Two hand-operated plunger locks hold a glass lifter's tilt and rotation. Design the body that guides the plunger and lets a lever lift it and park it open. z runs outward along the plunger; z = 0 lies 10 mm outside the host plate's inner face.

- Host plates: 12 and 10 mm thick, threaded M24 x 1.5. A thin nut, 12 mm thick, fixes the angle.
- Plunger: head 15.95 mm across up to z = 12, stem 11.92 mm above. It projects 12 mm past the plate's inner face.
- Spring: 15.2 mm outside, 25 mm long when fitted, standing on the head.
- Lever: 8 mm round, through the stem, axis at z = 50 when locked.
- Turning the lever 140 degrees must lift the plunger more than 10 mm and hold it. One lock turns clockwise, the other anticlockwise.
- Side load on the plunger: up to 17.5 kN.
- Outdoors, greased; 400 a year.

One body has to serve both hands of rotation, so the cam is symmetrical: a single 30 degree cut across the rim, with a notch at 140 degrees on either side. The lever rises from z = 46 to the rim at 58 and drops 0.5 mm into the notch, leaving 11.5 mm of lift.

I turn it from C45, mill the cam and flats, and induction-harden the rim where the lever rubs.

A 16 mm bore guides the head and ends at z = 37, where the 25 mm spring finds its seat. A 12 mm bore above guides the stem. With two guides the slanted cam cannot cock the plunger, so both are ground in one chucking.

The M24 thread runs from z = -10 to a relief at 14. That is 24 mm, just enough for the thicker plate and the nut. Flats of 27 mm on the 30 mm body turn the cam to its angle while the nut is tightened.

CAD program (build123d, mm):

```python
"""Lock sleeve. The lever climbs the slanted rim, and drops into a notch in its top while the lock is to stay open. Both bores guide the pin."""

import math
from build123d import *

RELIEF = 3  # width of a thread's relief
EDGE = 1  # lead-in chamfers
PLATE = 10  # the thinner host plate
LOCK_D, LOCK_L, LOCK_M, LOCK_PITCH, LOCK_NOSE, LOCK_FLATS, LOCK_FLATS_L = 30, 58, 24, 1.5, PLATE, 27, 10
LOCK_COLLAR = 17
LOCK_PIN = 16
LOCK_STEM = 12
LOCK_SHOULDER = 12
LOCK_TRAVEL = 12
LOCK_SPRING = dict(wire=1.2, outer=15.2, active_coils=6, free_length=38, fitted_length=25)
LOCK_FLOOR = LOCK_SHOULDER + LOCK_SPRING["fitted_length"]
CAM_BORE, CAM_FLOOR, CAM_SLOPE, CAM_TURN, CAM_NOTCH = 24, 44, 30, 140, 0.5
LEVER_D = 8
UP = (Align.CENTER, Align.CENTER, Align.MIN)


def polar(radius, angle):
    return radius * math.cos(math.radians(angle)), radius * math.sin(math.radians(angle))


def facing(origin, out, along=None):
    """A place whose z points out, and whose x points along."""
    return Plane(origin, x_dir=along, z_dir=out).location


def half_section(points):
    """(radius, height) corners, to be revolved about z."""
    with BuildSketch(Plane.XZ) as section:
        Polygon(*points, align=None)
    return section.sketch


def round_bar(d, low, high, mode=Mode.ADD):
    with Locations((0, 0, low)):
        Cylinder(d / 2, high - low, align=UP, mode=mode)


def bore(d, low, high):
    round_bar(d, low, high, Mode.SUBTRACT)


def groove(d, low, high, outer):
    revolve(half_section([(d / 2, low), (outer / 2, low), (outer / 2, high), (d / 2, high)]), Axis.Z, mode=Mode.SUBTRACT)


def spanner_flats(flats, low, high):
    with Locations((flats, 0, low), (-flats, 0, low)):
        Box(flats, 2 * flats, high - low, align=UP, mode=Mode.SUBTRACT)


def root(m, pitch):
    """Diameter of a thread's relief."""
    return round(m - 1.4 * pitch, 1)


SLEEVE_OUTSIDE = [(LOCK_M / 2 - EDGE, -LOCK_NOSE), (LOCK_M / 2, EDGE - LOCK_NOSE), (LOCK_M / 2, LOCK_COLLAR), (LOCK_D / 2, LOCK_COLLAR), (LOCK_D / 2, LOCK_L)]
CAM_LOW = (CAM_BORE / 2, 0, LOCK_L - LOCK_TRAVEL)

with BuildPart() as sleeve:
    revolve(half_section([(0, -LOCK_NOSE), *SLEEVE_OUTSIDE, (0, LOCK_L)]), Axis.Z)
    groove(root(LOCK_M, LOCK_PITCH), LOCK_COLLAR - RELIEF, LOCK_COLLAR, LOCK_D)
    bore(LOCK_PIN, -LOCK_NOSE, LOCK_FLOOR)
    bore(LOCK_STEM, 0, LOCK_L)
    bore(CAM_BORE, CAM_FLOOR, LOCK_L)
    spanner_flats(LOCK_FLATS, LOCK_COLLAR, LOCK_COLLAR + LOCK_FLATS_L)
    with Locations(Location(CAM_LOW, (0, CAM_SLOPE, 0))):
        Box(2 * LOCK_D, 2 * LOCK_D, LOCK_D, align=UP, mode=Mode.SUBTRACT)
    with Locations(*(facing((0, 0, LOCK_L + LEVER_D / 2 - CAM_NOTCH), (*polar(1, turn), 0)) for turn in (CAM_TURN, -CAM_TURN))):
        Cylinder(LEVER_D / 2, LOCK_D, align=UP, mode=Mode.SUBTRACT)

result = sleeve.part
```
